On each thread guide of a two-bobbin winder, an arm swivels about 31 degrees each way, 110 times a minute. This piece is its pivot. It screws into a steel head with an M5 thread 9.5 mm deep; the arm above is 28.5 mm high with a 6 mm bore. Beyond the arm it also carries the thread tensioner, in this order: two 10 mm discs, each 1.2 thick with a 3.2 mm hole, a spring 3.8 long as set, and two M3 nuts, each 2.5 high. The nuts must be able to back off by 0.8 mm. The spring presses with up to 2.3 N and must never pinch the arm. Yearly need: 600.

The arm has to swing freely whatever the tensioner's setting, so a flange separates the two. It stands on a shoulder 28.6 long, 0.1 more than the arm, and takes the spring's force itself. The flange is 10 mm across, like the discs, and 1.5 thick, with two flats 8 apart for a spanner.

The shoulder is 5.92 in diameter, which gives 0.08 of play over a long bore. Below it is an M5 thread, 8 long with a relief, so that the shoulder seats on the head before the thread bottoms.

Above the flange, discs, spring and nuts add up to 11.2; with the 0.8 for backing off, the M3 end is 12 long. The whole stud is turned from 42CrMo4 bar, whose harder thread stands up to nuts that are reset often.

CAD program (CadQuery, mm):

```python
"""Guide stud."""

import cadquery as cq

PLAY = 0.04  # running fits; it comes off the shaft
END_PLAY = 0.2
PITCH = {2: 0.4, 3: 0.5, 4: 0.7, 5: 0.8, 6: 1}
STUD_M = 5
SMALL_M = 3
STUD_THREAD = 8
SWIVEL_D = 6
ARM_H = 28.5
FLANGE_D, FLANGE_T, FLANGE_FLATS, TENSION_L = 10, 1.5, 8, 12

grip = ARM_H + END_PLAY / 2
relief = 2 * PITCH[STUD_M]

stud = (
    cq.Workplane("XY", origin=(0, 0, -STUD_THREAD))
    .circle(STUD_M / 2).extrude(STUD_THREAD - relief)
    .faces(">Z").workplane().circle((STUD_M - 1.5 * PITCH[STUD_M]) / 2).extrude(relief)
    .faces(">Z").workplane().circle(SWIVEL_D / 2 - PLAY).extrude(grip)
    .faces(">Z").workplane().circle(FLANGE_D / 2).extrude(FLANGE_T)
    .faces(">Z").workplane().circle(SMALL_M / 2).extrude(TENSION_L)
    .faces("<Z").edges().chamfer(0.75 * PITCH[STUD_M])
    .faces(">Z").edges().chamfer(0.75 * PITCH[SMALL_M])
)

flats = (
    cq.Workplane("XY", origin=(0, 0, grip))
    .pushPoints([(0, side * (FLANGE_FLATS + FLANGE_D) / 2) for side in (-1, 1)])
    .box(FLANGE_D, FLANGE_D, 2 * FLANGE_T)
)

result = stud.cut(flats)
```
